A cuvette must stand against the same wall of its pocket each time, or the light crosses it differently. This spring pushes it there.

- Datum: the pocket's centre and floor, in mm. The pocket is 12.8 square and the cuvette 12.5 square and 45 high; it drops in from above and must rest against the wall at y -6.4.
- In the opposite wall is a channel 7 wide and 3 deep, open at the top, for the spring.
- The block's top face is at height 27. An M3 screw at y 13 holds the spring there.
- The cuvette goes in and comes out with 0.5 to 3 N.
- Its lower edge must not catch on the way down, nor its sides on the way up.
- Water and ethanol drip on it.
- Each instrument has two pockets: 6,000 springs a year.

A single leaf fits the channel: stainless 301 spring strip, 0.4 mm thick and 6 mm wide, which leaves 0.5 mm on each side. It is cut flat and then formed, with inner bend radii of 1.6 mm, four times the thickness.

The leaf is screwed to the block's top, bends down into the channel and slopes toward the cuvette, so the glass meets a ramp. Its crest, at height 9, stands 1 mm inside the cuvette's face. Below it the end turns away again, so nothing catches on the way out.

The leg is 18.4 mm long and its section gives I = 6 x 0.4³ / 12 = 0.032 mm⁴. Pushed back 1 mm, it presses with at most 3 x 190,000 x 0.032 / 18.4³ = 2.9 N. With friction of 0.25 on two faces the cuvette slides at about 1.5 N, and at about 2 N while it climbs the ramp. The stress, 2.9 x 18.4 / 0.16 = 330 MPa, is low for spring strip.

The part in CadQuery (millimetres):

```python
"""Cell spring."""

import cadquery as cq


CUVETTE = (12.5, 45)
POCKET = 12.8
CELL_BLOCK = (22, 34, 27)
CELL_SCREWS = 13
CHANNEL = (7, 3)
LEAF_T, LEAF_W, LEAF_PRESS = 0.4, 6, 1
Z = cq.Vector(0, 0, 1)


def strip(path, t, r, plane, width):
    """Sheet of thickness t bent to the left along a middle line, with inner radius r."""
    points, inner, outer = [cq.Vector(*p) for p in path], [], []
    ways = [(b - a).normalized() for a, b in zip(points, points[1:])]
    for p, a, b in zip(points, ways[:1] + ways, ways + ways[-1:]):
        side = Z.cross(a + b) * (t / 2 / (1 + a.dot(b)))
        inner.append(p + side)
        outer.append(p - side)
    base = cq.Workplane(plane)
    sheet = base.workplane(offset=-width / 2).polyline(outer + inner[::-1]).close().extrude(width)
    for corners, radius in ((inner, r), (outer, r + t)):
        for corner in corners[1:-1]:
            middle = base.plane.toWorldCoords(corner).toTuple()
            sheet = sheet.edges(cq.selectors.NearestToPointSelector(middle)).fillet(radius)
    return sheet


top, back, crest = CELL_BLOCK[2] + LEAF_T / 2, POCKET / 2 + CHANNEL[1] - 1.5, CUVETTE[0] - POCKET / 2 + LEAF_T / 2 - LEAF_PRESS
leaf = strip([(CELL_SCREWS + 4, top), (back, top), (crest, 9), (crest + 1.8, 4)], LEAF_T, 4 * LEAF_T, "YZ", LEAF_W)
screw_hole = cq.Workplane("XY", origin=(0, CELL_SCREWS, CELL_BLOCK[2])).circle(3.2 / 2).extrude(LEAF_T)

result = leaf.cut(screw_hole)
```
